- Shoulder housing of a six-axis robot arm. It turns on the foot with its drive inside, and carries the next joint on a side branch.
- Datum: drive axis, at the lower mouth; z up.
- The drive enters from the mouth: 142 mm pilot, seated at z = 56, then a 120 mm body. Twelve M5 screws on a 132 mm circle hold it. Its leads pass the seat 90° from the branch.
- Branch: axis at z = 84, end face 98.5 mm out. It takes a 135.9 mm spigot, 12 mm deep, with twelve radial M4 screws and one 4 mm dowel, 5 mm from the end. A rubber ring, 10.5 mm wide and 150 mm outside, covers them.
- The foot's neck is 150 mm across. A removable cap closes the top over circuit boards.
- A 6 mm harness runs from the boards beside the motor into the branch.
- Peak torque 459 N m at both joints. Kitchen steam.
- 100 a year.

A hollow tee with two precise bores suits a casting. At 100 a year I choose sand-cast A356 with cored rooms, then bore, mill, drill and paint it.

Strength is no issue: 459 N m in the 5 mm wall of the branch's neck gives about 3 MPa. Wall thickness follows casting and stiffness, 4.5 mm round the upper room.

The barrel is 150 mm at the mouth, to match the foot, and swells to 156 mm. The 142 mm bore ends on a 12.5 mm thick ledge, which gives the M5 threads 2.5 diameters. A 10 mm notch in the ledge lets the motor's leads pass.

The branch's 132 mm cored way would cut into the drive's bore, so a ring of wall out to 151 mm is left standing there.

The top is cut at 24°, high over the branch and low opposite. A level cut at the same 152 mm would run into the branch, whose top is at 159 mm. The low side opens the boards to the hand.

The model, in CadQuery:

```python
"""J1 housing."""

import cadquery as cq

CLEAR = {3: 3.4, 4: 4.5, 5: 5.5, 6: 6.6, 8: 9, 10: 11}
SINK = 2.24
LEAD = 0.5
BAND = 2
NECK_D, NECK_BORE, NECK_WIDTH, NECK_DEPTH = 150, 136, 10.5, 12
NECK_SCREW, NECK_COUNT, NECK_EDGE = 4, 12, 5
LENGTH, BELLY, TOP, SQUARE = 194, 156, 134, 2.6
CUT, WALL = 152, 4.5
GEAR_D, GEAR_L, RING_PCD = 142, 44, 132
BOLT = 5
CASE_D = 120
RING_BOLTS = 12
SLANT = 24
GEAR_Z = 5
CASE_FLANGE = 7
CASE_Z = GEAR_Z + GEAR_L
SEAT_Z = CASE_Z + CASE_FLANGE
LEDGE_Z = SEAT_Z + 2.5 * BOLT
LEAD_NOTCH = 10
AT, OUT, BLEND = 84, 98.5, 7
PASSAGE = NECK_BORE - 4  # cored bore of the branch
BRANCH = cq.Plane(origin=(0, 0, AT), xDir=(0, 0, 1), normal=(1, 0, 0))


def turned(*corners, origin=(0, 0, 0)):
    """A turned piece from (diameter, z) corners."""
    points = [(d / 2, z) for d, z in corners]
    return cq.Workplane("XZ", origin=origin).polyline(points).close().revolve(360, (0, 0, 0), (0, 1, 0))


def squircle(width, n, z):
    """A circle (n = 2) that fills out toward a rounded square as n grows."""
    r = width / 2
    handle = r * (8 * 2 ** (-1 / n) - 4) / 3
    quarter = cq.Edge.makeBezier(
        [cq.Vector(r, 0, z), cq.Vector(r, handle, z), cq.Vector(handle, r, z), cq.Vector(0, r, z)]
    )
    return cq.Wire.assembleEdges(
        [quarter.rotate(cq.Vector(0, 0, 0), cq.Vector(0, 0, 1), a) for a in (180, 270, 0, 90)]
    )


def barrel(wall=0):
    shoulder = BELLY - 0.3 * (BELLY - TOP)
    rows = (
        (0, NECK_D, 2),
        (0.25 * LENGTH, BELLY - 1, 2),
        (0.5 * LENGTH, BELLY, 2),
        (0.75 * LENGTH, shoulder, (4 + SQUARE) / 3),
        (LENGTH, TOP, SQUARE),
    )
    wires = [squircle(width - 2 * wall, n, z) for z, width, n in rows]
    return cq.Workplane(obj=cq.Solid.makeLoft(wires))


def tee():
    """A barrel with a round branch blended into its side."""
    branch = cq.Workplane(BRANCH).circle(NECK_D / 2).extrude(OUT)
    seam = cq.selectors.BoxSelector((10, -100, 10), (90, 100, 150))
    return barrel().union(branch).edges(seam).fillet(BLEND)


def housing_room():
    """The cored room behind the gear's seat, and the way for the harness through the branch."""
    room = barrel(WALL).cut(cq.Workplane("XY").circle(BELLY).extrude(LEDGE_Z))
    way = (
        cq.Workplane(BRANCH)
        .circle(PASSAGE / 2)
        .extrude(OUT + 1)
        .cut(cq.Workplane("XY").circle((GEAR_D + 9) / 2).extrude(LEDGE_Z))
    )
    return room.union(way)


def cut_neck(body):
    """Seat of the seam ring, H7 bore with its lead-in, and the holes for screws and dowel."""
    seat_d = NECK_D - 2 * BAND
    depth = (NECK_D - NECK_BORE) / 2
    ring = (
        cq.Workplane("YZ", origin=(OUT - NECK_WIDTH, 0, AT))
        .circle((NECK_D + 8) / 2)
        .circle(seat_d / 2)
        .extrude(NECK_WIDTH + 1)
    )
    bore = (
        cq.Workplane("XY", origin=(OUT, 0, AT))
        .polyline([
            (0, 0),
            (0, NECK_BORE / 2 + LEAD),
            (-LEAD, NECK_BORE / 2),
            (-NECK_DEPTH, NECK_BORE / 2),
            (-NECK_DEPTH, 0),
        ])
        .close()
        .revolve(360, (0, 0, 0), (1, 0, 0))
    )
    body = body.cut(ring).cut(bore)

    head = SINK * NECK_SCREW
    clear = CLEAR[NECK_SCREW]
    screw = turned(
        (0, 0.05), (head + 0.1, 0.05), (clear, (clear - head) / 2), (clear, -depth), (0, -depth),
        origin=(OUT - NECK_EDGE, 0, AT + seat_d / 2),
    )
    for k in range(NECK_COUNT):
        body = body.cut(screw.rotate((0, 0, AT), (1, 0, AT), (180 + 360 * k) / NECK_COUNT))

    # The dowel lets the links meet in one way only, which is the joint's zero.
    dowel = (
        cq.Workplane("XY", origin=(OUT - NECK_EDGE, 0, AT + seat_d / 2 - depth))
        .circle(NECK_SCREW / 2)
        .extrude(depth + 0.5)
    )
    return body.cut(dowel)


# The plane on which the cap meets its housing
above_slant = (
    cq.Workplane("XY")
    .box(400, 400, 150, centered=(True, True, False))
    .rotate((0, 0, 0), (0, 1, 0), -SLANT)
    .translate((0, 0, CUT))
)
housing = tee().cut(above_slant).cut(housing_room())

# H7 seat of gear and motor
housing = housing.cut(
    turned(
        (0, 0), (GEAR_D + 2 * LEAD, 0), (GEAR_D, LEAD), (GEAR_D, SEAT_Z), (CASE_D + 2, SEAT_Z),
        (CASE_D + 2, LEDGE_Z + 1), (0, LEDGE_Z + 1),
    )
)
ring_bolts = (
    cq.Workplane("XY", origin=(0, 0, SEAT_Z))
    .polarArray(RING_PCD / 2, 180 / RING_BOLTS, 360, RING_BOLTS)
    .circle(BOLT / 2)
    .extrude(LEDGE_Z - SEAT_Z + 1)
)
lead_notch = (
    cq.Workplane("XY", origin=(0, CASE_D / 2, SEAT_Z))
    .circle(LEAD_NOTCH / 2)
    .extrude(LEDGE_Z - SEAT_Z + 1)
)
housing = housing.cut(ring_bolts).cut(lead_notch)

result = cut_neck(housing)
```
